We need a lid, 200,000 a year, for a server power supply's tray 86.4 wide, 38.5 high and 190.5 mm long (x from the left, y from the front, z from the underside); it slides under a roof 0.6 mm above it, so only two contact strips may stand proud. It lies inside the left wall (1 mm thick) and on a right ledge at z 37.5, with M3 screws at x/y 49.3/5.6, 81.4/12.7, 81.4/99 and 81.4/185 from above and through the left wall at y 45, 106 and 167, z 33.2. It leaves out a fan and its seal (x 4.4 to 44.4, back to y 29), keeps down an inlet whose top is at z 32.8, x 57 to 76, y 6.5, and closes the back above a board at z 9.6 while passing 3.5 l/s of air. The roof's key needs a slot 5 x 10 mm at x 16, the 4.4 mm wide strips clip round 8 mm bridges at x 15.6 and 33.2, y 41, and a label of 68 x 94 mm goes on top.

Top, front lip, left skirts and rear grille can all be one blank, so I make the lid from 1 mm galvanised steel in a progressive die. The front lip comes down to z = 33.2, 0.4 mm above the inlet, and shuts it in without a screw.

The skirts carry threaded collars behind the left wall, where the side screws enter. The top screws are countersunk flush, and the label's seat is sunk 0.3 mm, so neither rubs on the roof.

The grille has two rows of seven 9.9 mm squares at 11.5 mm pitch. That leaves webs of 1.6 mm and opens 1,370 mm², so the air enters at about 2.6 m/s. It ends 1 mm above the board. The key slot runs through the rear bend and widens to 9 mm there as a lead-in. Each contact strip gets two slots of 4.8 x 1.8 mm, with the 8 mm bridge between them.

CAD program (FreeCAD, mm):

```python
"""Cover."""

import FreeCAD as App
import Part
from FreeCAD import Vector
from math import sqrt

W, L, H = 86.4, 190.5, 38.5
T, R = 1.0, 0.8  # sheet and inside radius
BEND = T + R
RELIEF = BEND + T  # from a flange's outer face to the end of its relief
STEP_X, STEP_Y = 54, 6.5  # the inlet face stands back from the fan face
SEAM, PLAY = 33.2, 0.3  # foot of the cover's front lip; gap between pressings
SKIRTS, SKIRT_H = ((RELIEF, 90), (100, L - RELIEF)), 9  # the cover's left flanges, with the die's carrier between them
TOP_SCREWS = [(W - 5, y) for y in (12.7, 99, 185)]
SIDE_SCREWS, SIDE_SCREW_Z = (45, 106, 167), 33.2
TAB_X = 49.3
TAB_Y = 5.6
RECESS_AT, RECESS, RECESS_H = (40.5, 117), (69, 95), 0.3  # seat of the rating label
KEY_X, KEY_W, KEY_MOUTH, KEY_L = 16, 5, 9, 10  # keying notch
VENT, VENT_PITCH, VENT_COUNT, VENT_Z, GRILLE_Z = 9.9, 11.5, (7, 2), 22.8, 10.6  # the common slot's two rows of squares, which open inside the server's shield
M3, COLLAR = 3, 1.1  # tapped collars of four threads under the cover screws
SCREW_SEAT = (5.6, 4.2)
FAN_X = 24.4
FAN = 40
FAN_T = 20
ISOLATOR_L = 8
CLIPS, CLIP_Y = (FAN_X - 8.8, FAN_X + 8.8), 41
CLIP_W = 4.4
CLIP_BRIDGE = 8
CLIP_SLOT = 1.8

X, Y, Z = Vector(1, 0, 0), Vector(0, 1, 0), Vector(0, 0, 1)


def block(x0, x1, y0, y1, z0, z1):
    return Part.makeBox(x1 - x0, y1 - y0, z1 - z0, Vector(x0, y0, z0))


def prism(points, sweep):
    return Part.Face(Part.makePolygon([*points, points[0]])).extrude(sweep)


def rounded(box, radius, axis):
    """Box with its edges along the axis filleted."""
    edges = [e for e in box.Edges if abs(e.tangentAt(e.FirstParameter).dot(axis)) > 0.99]
    return box.makeFillet(radius, edges)


def strip(across, along, begin, end, start, face, foot):
    """Sheet bent from the top, at start, down a flange's outer face to its foot."""
    way = 1 if start > face else -1
    bend = face + way * BEND

    def at(u, z):
        return across * u + along * begin + Z * z

    def arc(radius):
        d = radius / sqrt(2)
        return Part.Arc(
            at(bend, H - BEND + radius),
            at(bend - way * d, H - BEND + d),
            at(bend - way * radius, H - BEND),
        ).toShape()

    flange = Part.makePolygon([at(face, H - BEND), at(face, foot), at(face + way * T, foot), at(face + way * T, H - BEND)])
    top = Part.makePolygon([at(bend, H - T), at(start, H - T), at(start, H), at(bend, H)])
    profile = Part.Wire([arc(BEND), *flange.Edges, arc(R), *top.Edges])
    return Part.Face(profile).extrude(along * (end - begin))


COVER_TOP_SEATS = [(TAB_X, TAB_Y), *TOP_SCREWS]
COVER_SIDE_SEATS = [(y, SIDE_SCREW_Z) for y in SIDE_SCREWS]

left, right = T + PLAY, W - T - PLAY
fan0, fan1, fan_end = FAN_X - FAN / 2 - 0.4, FAN_X + FAN / 2 + 0.4, T + FAN_T + ISOLATOR_L + 0.5
root, lip, rear = T + RELIEF, STEP_X + 1.6, L - RELIEF

outline = [(root, fan_end), (fan1, fan_end), (fan1, 1.5), (STEP_X, 1.5), (STEP_X, STEP_Y + RELIEF), (right, STEP_Y + RELIEF), (right, rear), (root, rear)]
cover = prism([Vector(x, y, H - T) for x, y in outline], Z * T)
cover = cover.fuse(block(left, root, SKIRTS[0][1] + 1.2, SKIRTS[1][0] - 1.2, H - T, H))
for y0, y1 in SKIRTS:
    cover = cover.fuse(strip(X, Y, y0, y1, fan0, T, H - SKIRT_H))

# front lip, which traps the inlet
cover = cover.fuse(strip(Y, X, lip, right, STEP_Y + RELIEF, STEP_Y, SEAM))
corner = [(lip, SEAM), (lip + 1.8, SEAM), (lip, H - BEND)]
cover = cover.cut(prism([Vector(x, STEP_Y, z) for x, z in corner], Y * T))

# rear grille
grille0 = root + 1.2
cover = cover.fuse(strip(Y, X, grille0, right, rear, L, GRILLE_Z))
cover = cover.fuse(block(left, right, L - T, L, GRILLE_Z, H - RELIEF - 1))
vent = rounded(block(-VENT / 2, VENT / 2, L - T, L, -VENT / 2, VENT / 2), 0.6, Y)
columns, rows = VENT_COUNT
for i in range(columns):
    for j in range(rows):
        x = W / 2 + (i - (columns - 1) / 2) * VENT_PITCH
        z = VENT_Z + (j - (rows - 1) / 2) * VENT_PITCH
        cover = cover.cut(vent.translated(Vector(x, 0, z)))

# keying notch, through the bend
key_z, key_end = H - RELIEF - 0.4, L - KEY_L + KEY_W / 2
cover = cover.cut(block(KEY_X - KEY_W / 2, KEY_X + KEY_W / 2, key_end, L, key_z, H))
cover = cover.cut(Part.makeCylinder(KEY_W / 2, H - key_z, Vector(KEY_X, key_end, key_z)))
mouth = [(-KEY_MOUTH / 2, 0), (-KEY_MOUTH / 2, -RELIEF), (0, -RELIEF - KEY_MOUTH / 2), (KEY_MOUTH / 2, -RELIEF), (KEY_MOUTH / 2, 0)]
cover = cover.cut(prism([Vector(KEY_X + x, L + y, key_z) for x, y in mouth], Z * (H - key_z)))

# sunk seat of the rating label
recess_x, recess_y = RECESS[0] / 2 + RECESS_H, RECESS[1] / 2 + RECESS_H
recess_z = H - T - RECESS_H
recess = rounded(
    block(RECESS_AT[0] - recess_x, RECESS_AT[0] + recess_x, RECESS_AT[1] - recess_y, RECESS_AT[1] + recess_y, recess_z, recess_z + T),
    2 + RECESS_H,
    Z,
)
recess = recess.makeChamfer(RECESS_H, [e for e in recess.Edges if all(v.Z < recess_z + 0.01 for v in e.Vertexes)])
cover = cover.fuse(recess).cut(recess.translated(Z * T))

for x in CLIPS:
    for side in (-1, 1):
        y = CLIP_Y + side * (CLIP_BRIDGE + CLIP_SLOT) / 2
        cover = cover.cut(block(x - CLIP_W / 2 - 0.2, x + CLIP_W / 2 + 0.2, y - CLIP_SLOT / 2, y + CLIP_SLOT / 2, H - T, H))

sink = (SCREW_SEAT[0] - SCREW_SEAT[1]) / 2
for x, y in COVER_TOP_SEATS:
    cover = cover.cut(Part.makeCylinder(SCREW_SEAT[1] / 2, T, Vector(x, y, H - T)))
    cover = cover.cut(Part.makeCone(SCREW_SEAT[1] / 2, SCREW_SEAT[0] / 2, sink, Vector(x, y, H - sink)))

for y, z in COVER_SIDE_SEATS:
    collar = Part.makeCylinder((M3 + T) / 2, T + COLLAR, Vector(T, y, z), X)
    thread = Part.makeCylinder(M3 / 2, T + COLLAR, Vector(T, y, z), X)
    cover = cover.fuse(collar).cut(thread)

result = cover.removeSplitter()
Part.show(result)
```
